- Fits the top of a square leg that slides inside a bench's post, and guides that end.
- Datum: the leg's sawn top. The leg is 35 mm square tube with a 1.5 mm wall, and may be pierced.
- An 8 mm stud can cross the leg in a 9 mm hole centred 12 mm down.
- The post's bore is 39 mm square, powder coated. A weld seam and the burrs of 9 mm holes stand slightly proud along the middle of its faces.
- It is fitted from above, through the post's open top, with the leg's top 58 mm down. It must go in whichever way round it comes to hand.
- Sideways load: up to 760 N at proof. It must not come off when the leg is pulled down.
- Above the leg's top there is room for 4 mm at the end of its travel.
- We need 30,000 a year.

Fitting any way round decides the shape: everything must work in all four positions. The part is one PA6 moulding, which slides well on the coat.

The head is 38.2 mm square and 3 mm thick, leaving 0.8 mm of play in the bare bore for powder and swelling. Each side has a groove 1 mm deep and 17.5 mm wide, so seam and burrs pass wherever they are. The flats beside a groove carry the load: 760 N on about 16 x 1.5 mm is some 32 MPa, acceptable for an occasional proof load.

A 24 mm stem centres the part in the leg with two light ribs a side. The stud would run through it, so notches 9.2 mm wide, opening to 9.8 mm at the tip, cross the stem both ways from 6.5 mm down, their floor 1 mm clear of the stud's hole. That leaves four springy corner legs.

Two of them carry round lugs that snap into 6 mm holes in the leg, 19 mm down and 9 mm off centre. With a hole in each face of the leg, always to the right of centre seen from outside with the leg's top up, any position catches. The stem's tip is chamfered to find the bore.

The leg is welded tube like the post, and the bead inside it can stand 0.5 mm proud. Above the notches a plain stem would leave it only 0.15 mm a side, which could keep the part from seating. So each side of the stem has a groove 8 mm wide and nearly 1 mm deep over those 6.5 mm, running into the notch. That gives the bead 1.1 mm, whichever side it is on, and leaves 0.9 mm of the stem's wall behind the groove.

CAD program (FreeCAD, mm):

```python
"""Leg slider. Caps the leg and guides its top. It fits any way round: on each side a groove clears the post's seam and burrs, another the leg's weld bead, and a notch the stud."""

import math

import FreeCAD as App
import Part
from FreeCAD import Vector

WALL = 1.5
CORNER = 4
DRAFT = 1  # of the mouldings
SOFT_GRIP = 0.8
POST = 42
LEG = 35
PITCH, FIRST_HOLE, HOLE = 50, 66, 9
LEG_TOP, LEG_HOLES = 428, [FIRST_HOLE + k * PITCH for k in range(8)]  # heights along the leg; the last hole is the stud's, 12 below the top
SLIDER_H = 3
SLIDER_L = 24
SLIDER_PLAY = 0.8
SEAM_GROOVE = 1
BEAD_GROOVE_W = 8  # on the stem, for the bead inside the leg
PLUG_WALL = 1.6
PLUG_GRIP = 0.1
RIB_H = 0.3
RIB_W = 2
RIB_LAND = 3
LUG = 5
LUG_BARB = 0.7
SLIDER_LUG = 19
LUG_ASIDE = 9


def shrinkage(height, taper):
    return height * math.tan(math.radians(taper))


def four_sides(shape):
    return [shape.rotated(Vector(0, 0, 0), Vector(0, 0, 1), angle) for angle in (0, 90, 180, 270)]


def lowest_face(shape):
    return min(shape.Faces, key=lambda face: face.CenterOfMass.z)


def frustum(bottom, top, height):
    """Goes up from z = 0, centred; bottom and top are its sizes in x and y."""
    (x1, y1), (x2, y2) = bottom, top
    wedge = Part.makeWedge(
        -x1 / 2, 0, -y1 / 2, -y2 / 2, -x2 / 2,
        x1 / 2, height, y1 / 2, y2 / 2, x2 / 2,
    )
    return wedge.rotated(Vector(0, 0, 0), Vector(1, 0, 0), 90)


def tapered_square(side, corner, height, taper):
    """Goes up from z = 0 and narrows, with conical corners."""
    shrink = shrinkage(height, taper)
    flat = side - 2 * corner
    bar = frustum((side, flat), (side - 2 * shrink, flat), height)
    cone = Part.makeCone(
        corner, corner - shrink, height, Vector(flat / 2, flat / 2, 0), Vector(0, 0, 1), 90
    )
    crossbar = bar.rotated(Vector(0, 0, 0), Vector(0, 0, 1), 90)
    return bar.fuse([crossbar] + four_sides(cone)).removeSplitter()


def ribbed_stem(side, deep, grip, ribs=4):
    """Goes up from z = 0 into a square tube. A hard stem is centred by its ribs and held by two lugs; a soft one is held by its ribs."""
    inside = side - 2 * WALL
    taper = 4 * DRAFT if grip == SOFT_GRIP else 0.6 * DRAFT
    rib_taper_h = deep - 2 * RIB_LAND
    rib = Part.makeCylinder(RIB_W / 2, RIB_LAND).fuse(
        Part.makeCone(
            RIB_W / 2, RIB_W / 2 - shrinkage(rib_taper_h, taper), rib_taper_h, Vector(0, 0, RIB_LAND)
        )
    )
    stem = tapered_square(inside - RIB_H, CORNER - WALL, deep, DRAFT / 2)
    spacing = 0.6 * side / (ribs - 1)
    all_ribs = []
    for k in range(ribs):
        spot = Vector((inside + grip - RIB_W) / 2, (k - (ribs - 1) / 2) * spacing, 0)
        all_ribs += four_sides(rib.translated(spot))
    return stem.fuse(all_ribs).removeSplitter()


def snap_lugs(side, deep, aside=0):
    """Two on opposite sides of a stem, each so far aside from the middle."""
    inside, catch = side / 2 - WALL, deep - LUG / 2
    root, tip = inside - 2 * RIB_H, inside + LUG_BARB
    start = root - RIB_H  # buried in the stem's wall
    lug = Part.makeCylinder(LUG / 2, tip - start, Vector(aside, start, deep), Vector(0, 1, 0))
    # the lead-in slopes from the tip to the top of the root, and on past it
    high = catch + 7 * LUG / 4
    outline = [(tip, catch + LUG / 4), (tip, high), (2 * root - tip, high), (tip, catch + LUG / 4)]
    lead_in = Part.Face(Part.makePolygon([Vector(aside - LUG, y, z) for y, z in outline]))
    lug = lug.cut(lead_in.extrude(Vector(2 * LUG, 0, 0)))
    return [lug, lug.rotated(Vector(0, 0, 0), Vector(0, 0, 1), 180)]


def square_plug(side, head, height, corner, deep, grip, ribs=4):
    """The tube's end seats on z = 0."""
    hollow = side - 2 * (WALL + RIB_H + PLUG_WALL)
    pocket = tapered_square(hollow, PLUG_WALL, deep, DRAFT / 2)
    pocket = pocket.rotated(Vector(0, 0, 0), Vector(1, 0, 0), 180).translated(Vector(0, 0, deep))
    pocket = pocket.makeFillet(PLUG_WALL / 2, lowest_face(pocket).Edges)

    plug = Part.makeBox(head, head, height, Vector(-head / 2, -head / 2, -height))
    uprights = [e for e in plug.Edges if abs(e.CenterOfMass.z + height / 2) < 0.01]
    plug = plug.makeFillet(corner, uprights)
    plug = plug.makeFillet(height / 2, lowest_face(plug).Edges)
    return plug.fuse(ribbed_stem(side, deep, grip, ribs)).cut(pocket).removeSplitter()


SLIDER_W = POST - 2 * WALL - SLIDER_PLAY

floor, half = LEG_TOP - LEG_HOLES[-1] - HOLE / 2 - 1, HOLE / 2 + 0.5
slider = square_plug(LEG, SLIDER_W, SLIDER_H, CORNER - WALL, SLIDER_L, PLUG_GRIP, 2)
rim = max(slider.Faces, key=lambda face: face.CenterOfMass.z).OuterWire.Edges
slider = slider.makeChamfer(PLUG_WALL / 2, rim)

grooves = four_sides(
    Part.makeBox(
        2 * SEAM_GROOVE,
        LEG / 2,
        2 * SLIDER_H,
        Vector(SLIDER_W / 2 - SEAM_GROOVE, -LEG / 4, -SLIDER_H),
    )
)
# from just past the notches' rounded corners down to the head
bead_groove_h = floor + PLUG_WALL
shrink = shrinkage(bead_groove_h, DRAFT / 2)
bead_groove = frustum(
    (2 * SEAM_GROOVE - 2 * shrink, BEAD_GROOVE_W - 2 * shrink),
    (2 * SEAM_GROOVE, BEAD_GROOVE_W),
    bead_groove_h,
)
bead_grooves = four_sides(bead_groove.translated(Vector((LEG - 2 * WALL - RIB_H) / 2, 0, 0)))

half_floor = half - shrinkage(SLIDER_L, DRAFT)
across = frustum((2 * half_floor, 2 * LEG), (2 * half, 2 * LEG), SLIDER_L)
across = across.translated(Vector(0, 0, floor))
floor_edges = [e for e in across.Edges if e.Length > LEG and e.CenterOfMass.z < floor + 1]
across = across.makeFillet(PLUG_WALL, floor_edges)

slider = slider.cut(grooves + bead_grooves)
slider = slider.cut([across, across.rotated(Vector(0, 0, 0), Vector(0, 0, 1), 90)])
slider = slider.fuse(snap_lugs(LEG, SLIDER_LUG, LUG_ASIDE))

result = slider.removeSplitter()
Part.show(result)
```
